Design the lower suspension arm of a small rover. It swings on the body and carries the foot of a wheel's upright and of its shock. Distances run outward from the inner pivot.

- Pivots at 0 and 136.75 mm, parallel, running fore and aft. At each, the arm straddles a lug 45 mm wide, 15 mm thick at the body and 22 mm at the upright.
- It turns on 6 mm screws through four flanged plastic bushes: 8 mm outside, 8 mm long, flange 12 × 1 mm.
- Shock: M5 bolt at 112.5 mm, at the height of the pivots. The eye's centre is 11.6 mm to one side of the arm's middle. Its 27 mm spring seat dips between the arm's sides from about 80 mm outward.
- A motor cable is strapped to one side at 33 mm.
- Loads: 1.5 kN along the arm, 430 N fore and aft at the outer pivot, 830 N from the shock.
- 800 a year, left and right together.

The fore-and-aft push wants a braced frame, and the shock wants an open outer end. I mill both from 15 mm 6061 bar, which needs no tool of its own.

The arm is 64 mm wide with forks 47.2 mm apart. That takes the 45 mm lug, two 1 mm flanges and 0.1 mm of play a side. An X brace centred at 60 mm stiffens the inner half. Beyond it the inside opens in a V, and from 82.5 mm there are only two legs, so the spring seat has room.

If one leg takes the whole 430 N, it bends over 54 mm: 23 N m on 8.4 × 15 mm, about 132 MPa, which 6061-T6 carries. The window beside the inner cross bar lets the cable strap through.

Only one leg has the 5.1 mm hole for the shock. The arm is otherwise symmetrical, so turned over it serves the other side.

CAD program (CadQuery, mm):

```python
"""Lower arm."""

from math import hypot
import cadquery as cq

INNER_PIVOT, OUTER_PIVOT = 45, 160  # from the middle, across
ARM_DROP = 74  # from inner to outer pivot, as the rover stands under its deck
ARM_L = hypot(OUTER_PIVOT - INNER_PIVOT, ARM_DROP)
ARM_W = 64
ARM_T = 15
FORK_W = 47.2
BUSH_D = 8
FORK_DEPTH, CROSS_BAR, CORNER_R = 12, 8, 3.5
BRACE_AT, BRACE_RUN, BRACE_W = 60, 18, 9  # the cross of the lower arm: middle, half its run, and a bar's width along the arm
SHOCK_ON_ARM = 112.5
SHOCK_HOLE = 5.1
SIGNS = (-1, 1)


def mirrored_y(half):
    return half + [(x, -y) for x, y in reversed(half) if y]


FORK = FORK_W / 2
ARM_ENDS = [(-ARM_T / 2, ARM_W / 2), (-ARM_T / 2, FORK), (FORK_DEPTH, FORK)]
BAY_FROM = FORK_DEPTH + CROSS_BAR
LOWER_ARM_OUTLINE = mirrored_y([
    (BRACE_AT + BRACE_W / 2, 0), (BRACE_AT + BRACE_W / 2 + BRACE_RUN, FORK),
    (ARM_L + ARM_T / 2, FORK), (ARM_L + ARM_T / 2, ARM_W / 2), *ARM_ENDS])
LOWER_ARM_WINDOWS = [
    mirrored_y([(BRACE_AT - BRACE_W / 2, 0), (BRACE_AT - BRACE_W / 2 - BRACE_RUN, FORK), (BAY_FROM, FORK)]),
    *[[(BRACE_AT, s * FORK * BRACE_W / 2 / BRACE_RUN), (BRACE_AT + BRACE_RUN - BRACE_W / 2, s * FORK),
       (BRACE_AT - BRACE_RUN + BRACE_W / 2, s * FORK)] for s in SIGNS]]


def round_and_bore_arm(arm):
    """Rounds both ends of an arm about its pivots, and bores the seats of its four bushes."""
    side = (
        cq.Workplane("XZ")
        .moveTo(ARM_L / 2, 0)
        .slot2D(ARM_L + ARM_T, ARM_T)
        .pushPoints([(0, 0), (ARM_L, 0)])
        .circle(BUSH_D / 2)
        .extrude(ARM_W, both=True)
    )
    return arm.intersect(side)


def make_lower_arm():
    """Cross-braced frame; turned over, it serves the other side."""
    face = cq.Workplane("XY").workplane(offset=-ARM_T / 2).polyline(LOWER_ARM_OUTLINE).close()
    for window in LOWER_ARM_WINDOWS:
        face = face.polyline(window).close()
    arm = face.extrude(ARM_T)

    # corners of the fork and the windows, then the two in the middle of the cross
    arm = (
        arm.edges("|Z")
        .filter(lambda e: 0 < e.Center().x < ARM_L and abs(e.Center().y) > 1)
        .fillet(CORNER_R)
    )
    arm = arm.edges("|Z").filter(lambda e: abs(e.Center().y) < 1e-3).fillet(6)

    arm = round_and_bore_arm(arm)
    shock_hole = (
        cq.Workplane("XZ", origin=(SHOCK_ON_ARM, ARM_W / 2, 0))
        .circle(SHOCK_HOLE / 2)
        .extrude(ARM_W / 2)
    )
    return arm.cut(shock_hole)


result = make_lower_arm()
```
